Please design the screw shaft for a benchtop mill's cross slide. A motor turns it with up to 0.9 N m, 1.1 N m at peaks, and it pushes a ball nut with 1,000 N either way, 1,500 N at peaks. It runs in oil and chips.

Measure from the drive-end bearing shoulder:

- Toward the motor, bearings and hub of 10 mm bore (h6 seat) and a washer stack up to 57 mm. An M8 nut, 6.8 mm high, clamps them.
- The hub's key is 4 × 4 × 14 mm, centred at 45.5 mm.
- The other way, the far shoulder is at 278 mm. Its bearing has a 10 mm bore and is 8 mm wide.
- The nut has a 16.5 mm bore and a right-hand groove of 4 mm lead. Balls of 2.381 mm run on a 16 mm circle. The nut's groove has two R1.25 arcs, centres ±0.035 mm at radius 7.96. Axial play may be 0.05 mm.

C45 suits a shaft that needs a hard track and a soft threaded tip, because induction hardens only the track. The blank is turned, the groove chased and later lapped, and the seats ground.

The groove uses the nut's arcs with their centres at radius 8.04 mm, which gives under 0.04 mm of play. Its root is 13.6 mm across, so it runs out clear of the 10 mm ends and leaves a full ring of shoulder for the bearings. The crest is 15.6 mm, with R0.4 blends into the groove.

The journal is 54 mm long against a 57 mm stack, so the end nut clamps the stack. The thread ends in a 6.2 mm neck, below the M8 core, for the tool to run out; 1,500 N puts 50 MPa on it. The keyway is 2.5 mm deep with round ends for an end mill. Reliefs 9.6 mm across let the grinding wheel run out at both shoulders, and centre holes carry the shaft between operations.

The model, in CadQuery:

```python
"""Shaft. Origin: on the axis, in the end of the threaded tip."""

import cadquery as cq

LEAD, BALL_CIRCLE_D = 4, 16
FLANK_R, ARCH_OFFSET, ARCH_RISE = 1.25, 0.035, 0.04  # gothic arch: under 0.04 of axial play, about 50 degrees of contact under thrust
SHAFT_D, TRACK_L = 15.6, 278
CREST_R, CREST_RISE = 0.4, 0.05  # the blend begins above the balls' track and runs out just above the crest
TIP_D = 8
TIP_L = 13
TIP_CHAMFER = 0.8
NECK_D, NECK_L = 6.2, 3
JOURNAL_D, JOURNAL_L, STUB_L = 10, 54, 10  # h6 seats for bearings of 10 mm bore (51100, 6000)
END_CHAMFER = 0.5
RELIEF_D, RELIEF_L = 9.6, 1  # run-outs for the grinding wheel
KEY_W, KEY_L, KEY_START = 4, 14, 1.5  # for a DIN 6885 key 4 x 4 x 14 in the mill's own hub, one size over a stock 10 mm hub's
KEY_DEPTH = 2.5
CENTRE_D, CENTRE_ANGLE, CENTRE_PILOT_D, CENTRE_PILOT_L = 2.65, 60, 1.25, 2.5  # DIN 332 A centre holes
POCKET_X = 20
SHOULDER_X, KEY_ANGLE = -91, 20
PITCH_R = BALL_CIRCLE_D / 2
TRACK_START = TIP_L + JOURNAL_L
TRACK_END = TRACK_START + TRACK_L
SHAFT_L = TRACK_END + STUB_L
KEY_X = TIP_L + KEY_START + KEY_L / 2
GROOVE_X = (POCKET_X + LEAD / 2) % LEAD  # the nut's groove passes over the top here
SHAFT_GROOVE_X = TRACK_START + (GROOVE_X + LEAD * KEY_ANGLE / 360 - SHOULDER_X) % LEAD
AXIS = cq.Plane(origin=(0, 0, 0), xDir=(0, 0, 1), normal=(1, 0, 0))
HELIX_SCALE = 1000  # the helix is drawn large and scaled down, so that the turns meet closely


def screw(angle):
    """A move along the helix."""
    return cq.Location(cq.Vector(LEAD * angle / 360, 0, 0), cq.Vector(1, 0, 0), angle)


def wind(section, start, end):
    """A section in the XZ plane, swept along the helix between two angles."""
    height = LEAD * (end - start) / 360
    helix = cq.Wire.makeHelix(LEAD * HELIX_SCALE, height * HELIX_SCALE, PITCH_R * HELIX_SCALE)
    path = helix.scale(1 / HELIX_SCALE).moved(AXIS.location)
    turn = (
        cq.Workplane("XZ")
        .placeSketch(section)
        .sweep(path, isFrenet=True, transition="transformed", clean=False)
    )
    return turn.solids().val().moved(screw(start))


def groove_section():
    """The gothic arch; on the shaft it blends into the crests."""
    centre_r = PITCH_R + ARCH_RISE
    blend_r = SHAFT_D / 2 + CREST_RISE
    corners = cq.selectors.BoxSelector((-FLANK_R, blend_r - 0.01, -1), (FLANK_R, blend_r + 0.01, 1))
    return (
        cq.Sketch()
        .push([(ARCH_OFFSET, centre_r)])
        .circle(FLANK_R)
        .reset()
        .push([(-ARCH_OFFSET, centre_r)])
        .circle(FLANK_R, mode="i")
        .reset()
        .push([(0, blend_r + 0.75 * FLANK_R)])
        .rect(0.95 * LEAD, 1.5 * FLANK_R)
        .reset()
        .clean()
        .vertices(corners)
        .fillet(CREST_R)
        .reset()
    )


shoulders = [0, TIP_L - NECK_L, TIP_L, TRACK_START - RELIEF_L, TRACK_START, TRACK_END, TRACK_END + RELIEF_L, SHAFT_L]
diameters = [TIP_D, NECK_D, JOURNAL_D, RELIEF_D, SHAFT_D, RELIEF_D, JOURNAL_D]
outline = [(0, 0)]
for start, end, d in zip(shoulders, shoulders[1:], diameters):
    outline += [(start, d / 2), (end, d / 2)]
outline.append((SHAFT_L, 0))

shaft = (
    cq.Workplane("XY")
    .polyline(outline)
    .close()
    .revolve(360, (0, 0, 0), (1, 0, 0))
    # both ends of the tip
    .edges(cq.selectors.RadiusNthSelector(1))
    .chamfer(TIP_CHAMFER)
    # the outer ends of the journals
    .edges(cq.selectors.RadiusNthSelector(-2))
    .edges("<X or >X")
    .chamfer(END_CHAMFER)
    # both ends of the track
    .edges(cq.selectors.RadiusNthSelector(-1))
    .chamfer(END_CHAMFER)
)
for end_face in ("<X", ">X"):
    shaft = (
        shaft.faces(end_face)
        .workplane()
        .cskHole(CENTRE_PILOT_D, CENTRE_D, CENTRE_ANGLE, depth=CENTRE_PILOT_L)
    )

keyway = cq.Workplane("XY", origin=(KEY_X, 0, JOURNAL_D / 2)).slot2D(KEY_L, KEY_W).extrude(-KEY_DEPTH)
shaft = shaft.cut(keyway)

turn = wind(groove_section(), 180, 540)
for first in (-2, -1):  # even turns, then odd ones
    turns = [
        turn.moved(cq.Location(cq.Vector(SHAFT_GROOVE_X + n * LEAD, 0, 0)))
        for n in range(first, TRACK_L // LEAD + 1, 2)
    ]
    shaft = shaft.cut(cq.Workplane("XY").newObject(turns), clean=False)

result = shaft
```
